Each of a toy's two small DC motors drives its gear train through an endless rubber belt, 1.2 mm square, and this part puts the drive from the shaft into the belt: 100,000 a year, at up to 9,000 rpm and 0.9 mN·m. Measured from the motor's face, the 2.0 mm shaft with its 2.15 mm knurl ends at 6.5 mm, a bearing nose ends at 1.6 mm, the belt's middle runs at 5.5 mm, and a wall stands at 8.5 mm. The driven pulley is 19.2 mm across at the bottom of its groove and must turn at least 3.5 times slower, and the belt is hooked on last, through an 11 mm wide opening round the shaft.

The ratio fixes the groove. Taken at the belt's centre, (19.2 + 1.2) / (4.4 + 1.2) = 3.64, so the groove's bottom is 4.4 mm across. That still leaves 1.2 mm of wall round the shaft.

The flanges stand only 0.8 mm high. The pulley is then 6 mm across, and 2.5 mm remains all round in the opening for the belt to slip over.

I mould it in acetal, which is tough enough for a press fit. The bore is 1.94 mm and the knurl bites about 0.1 mm into each side. At 0.9 mN·m the belt pulls with only 0.9 / 2.8 = 0.3 N.

The bore is blind, with a 1 mm floor. The shaft stops on it, which sets the groove in the belt's plane without a gauge. A short hub lengthens the bore to 4.2 mm, of which 3.9 mm grips behind the lead-in, and still clears the bearing nose by 0.7 mm.

CAD program (CadQuery, mm):

```python
"""Motor pulley. Z = 0 is its closed end, 7.5 mm from the motor's face; +Z points toward the motor."""

import cadquery as cq

PULLEY_ROOTS = (4.4, 19.2)
BELT = 1.2
PULLEY_WIDE = 4
PULLEY_HUB = 1.2
PULLEY_BORE = 1.94
PULLEY_FLANGE = 0.8
PULLEY_FLOOR = 1


def pulley_rim(root):
    """Two flanges and a groove for the belt, which lies in the middle of the width."""
    r, tip, middle, half = root / 2, root / 2 + PULLEY_FLANGE, PULLEY_WIDE / 2, BELT / 2 + 0.1
    return (
        cq.Workplane("XZ")
        .polyline([(0, 0), (tip, 0), (tip, middle - half - 0.2), (r, middle - half), (r, middle + half), (tip, middle + half + 0.2), (tip, PULLEY_WIDE), (0, PULLEY_WIDE)])
        .close()
    )


part = pulley_rim(PULLEY_ROOTS[0]).revolve(360, (0, 0, 0), (0, 1, 0))
part = part.faces(">Z").workplane().circle(PULLEY_ROOTS[0] / 2).extrude(PULLEY_HUB)
part = part.faces(">Z").workplane().hole(PULLEY_BORE, PULLEY_WIDE + PULLEY_HUB - PULLEY_FLOOR)
part = part.faces(">Z").edges(cq.selectors.RadiusNthSelector(0)).chamfer(0.3)

result = part
```
